Our tape feeder slides into a T slot in a placement machine's table. Please design the rail that guides it there.

- Slot: takes a neck 6 mm wide and a flange 15 x 3.5 mm, whose top is 9 mm below the table's face. The space underneath is free.
- Feeder: its sole lies level with that face. It is milled aluminium, 19 mm wide. Its middle 7 mm are 6 mm thick, but hollow from 28 to 53 mm ahead of the clamp housing; nothing may come through.
- Length: 371 mm is free along the sole, between a foot ahead and a clamp housing behind.
- Load: 100 N down on the handle, 130 mm behind the rear end of that room.

Feeders stand only 0.3 mm apart, so the rail must lie true to the sole's middle, also after it has been changed. It is slid in and out throughout its life, at 10 to 40 °C, and must lead static from frame to table. We build 20,000 feeders a year, with one rail each.

The rail has to slide without wearing and stay true to an aluminium sole. I saw it from cold-drawn C45 T section, whose flanks are already parallel, and zinc plate it against rust. Aluminium would wear in the slot.

It is 348.5 mm long. A hand on the handle tips the feeder about the rail's rear end and lifts the front against the slot with 100 × 137/348.5 = 39 N, which is little for this section.

Four countersunk M3 x 16 screws hold it from below. Their heads are sunk 1.5 mm, so the screws reach 5 mm into the 6 mm sole. The countersinks end inside the 3.5 mm flange, which leaves the neck 1.3 mm on each side of the 3.4 mm holes.

Two 3 mm dowels, 248 mm apart, set the direction. The rear one lies in a 4.5 mm slot: 20 °C of warming lengthens the aluminium by 0.05 mm more than the steel, and a round hole has only 0.02 mm of play.

CAD program (CadQuery, mm):

```python
"""Rail. The T rail that slides in the feeder table's slot; its origin is the top of its front end, which lies 15 mm behind the foot."""

import cadquery as cq

CLEAR = {1.6: 1.7, 2: 2.2, 2.5: 2.7, 3: 3.4}  # ISO 273 clearance holes
SUNK_HEAD = {2: 4.48, 2.5: 5.6, 3: 6.7}  # ISO 10642
RAIL_X, RAIL_NECK, RAIL_W, RAIL_H, RAIL_FLANGE = (64.5, 413), 6, 15, 12.5, 3.5
RAIL_SCREWS_X, RAIL_DOWELS_X, RAIL_SINK = [88 + 104 * k for k in range(4)], (112, 360), 1.5
RAIL_SINK_D = SUNK_HEAD[3] + 2 * RAIL_SINK
DOWEL_SLIP, RAIL_SLOT = 3.02, (4.5, 7)  # the rear dowel lies in a slot: length, depth
RAIL_HALF = [(RAIL_NECK / 2, 0), (RAIL_NECK / 2, RAIL_FLANGE - RAIL_H), (RAIL_W / 2, RAIL_FLANGE - RAIL_H), (RAIL_W / 2, -RAIL_H)]
RAIL_SECTION = RAIL_HALF + [(-y, z) for y, z in RAIL_HALF[::-1]]
RAIL_ROUND = 0.5

screws, (front, rear) = ([(x - RAIL_X[0], 0) for x in xs] for xs in (RAIL_SCREWS_X, RAIL_DOWELS_X))

rail = (
    cq.Workplane("YZ")
    .polyline(RAIL_SECTION)
    .close()
    .extrude(RAIL_X[1] - RAIL_X[0])
    .edges("|X and (not >Z)")
    .fillet(RAIL_ROUND)
)

# screws, sunk from below
rail = (
    rail.faces("<Z")
    .workplane(origin=(0, 0, 0))
    .pushPoints(screws)
    .cskHole(CLEAR[3], RAIL_SINK_D, 90)
)

# dowels, from the top
rail = rail.faces(">Z").workplane(origin=(0, 0, 0)).pushPoints([front]).hole(DOWEL_SLIP)
rail = (
    rail.faces(">Z")
    .workplane(origin=(0, 0, 0))
    .pushPoints([rear])
    .slot2D(RAIL_SLOT[0], DOWEL_SLIP)
    .cutBlind(-RAIL_SLOT[1])
)

result = rail
```
